Design the pin on which one side of a robot's shoulder hinge turns. It sits in a 10 mm thick aluminium ear with a 17 mm through hole. Taking the ear's inner face as zero, the moving link begins at 1 mm, and its ball bearing (17 x 30 x 7, inner ring 21.2 mm across) lies between 1 and 8 mm. A shim ring of about 0.5 mm, picked at assembly, must fit between the pin and the inner ring, because it sets the backlash of the hinge's bevel gears. To change that shim, the fitter pulls the ear off by hand, pin included, and no force may pass through the balls. The link swings ±95°. At peak torque the bearing loads the pin with 2 kN across and 0.7 kN toward the ear. One robot is built, with two such pins.

The pin has to stay in the ear but leave the bearing freely, so its two ends get different fits. The ear end is 17.035 mm across and 10 mm long, and is pressed in from inside. The bearing end is 16.99 mm across and slides in its ring.

Between them stands a collar 0.5 mm thick. With the 0.5 mm shim it makes up the 1 mm gap, and the bearing end is 7.5 mm long to carry both shim and ring. The collar seats on the ear, so the thrust of 0.7 kN goes into the plate and does not work against the press fit. At 20.5 mm across it stays inside the 21.2 mm inner ring and touches nothing that turns.

The bearing's middle lies 4.5 mm from the ear: 2,000 N x 4.5 mm on a 17 mm section gives 19 MPa. Solid 42CrMo4 is ample. Both seats are turned in one chucking.

CAD program (CadQuery, mm):

```python
"""Shoulder fork pivot."""

import math
import cadquery as cq

GAP = 1  # between links that turn on each other
LEAD = 0.3  # lead-in chamfers
CLOSE = 0.01  # play of a bearing ring that slides in its housing or on its journal
SHIM = 0.5  # nominal; each is picked from a set in steps of 0.02 on assembly


class B6903:
    """Bearing 6903"""

    bore = 17
    od = 30
    width = 7


class SHOULDER_FORK:
    """Shoulder fork"""

    side = 10
    press = 0.035
    bearing = B6903


def collar(bearing):
    """A shaft's shoulder, which touches the inner ring only."""
    return bearing.bore + math.floor(0.6 * (bearing.od - bearing.bore)) / 2


def sliding_journal(bearing):
    """Goes into its ring by hand, so that no press force passes through the balls."""
    return bearing.bore - CLOSE


def pivot(fork):
    """Pressed into an ear from inside, up to its collar. It slides in its bearing, so the ear comes off by hand.
    z = 0 is the ear's inner face; z runs outward through the ear, so the bearing lies at negative z."""
    bearing = fork.bearing
    return (
        cq.Workplane("XY", origin=(0, 0, -GAP - bearing.width))
        .circle(sliding_journal(bearing) / 2)
        .extrude(bearing.width + SHIM)
        .faces("<Z").edges().chamfer(LEAD)
        .faces(">Z").workplane()
        .circle(collar(bearing) / 2)
        .extrude(GAP - SHIM)
        .faces(">Z").workplane()
        .circle((bearing.bore + fork.press) / 2)
        .extrude(fork.side)
        .faces(">Z").edges().chamfer(LEAD)
    )


result = pivot(SHOULDER_FORK)
```
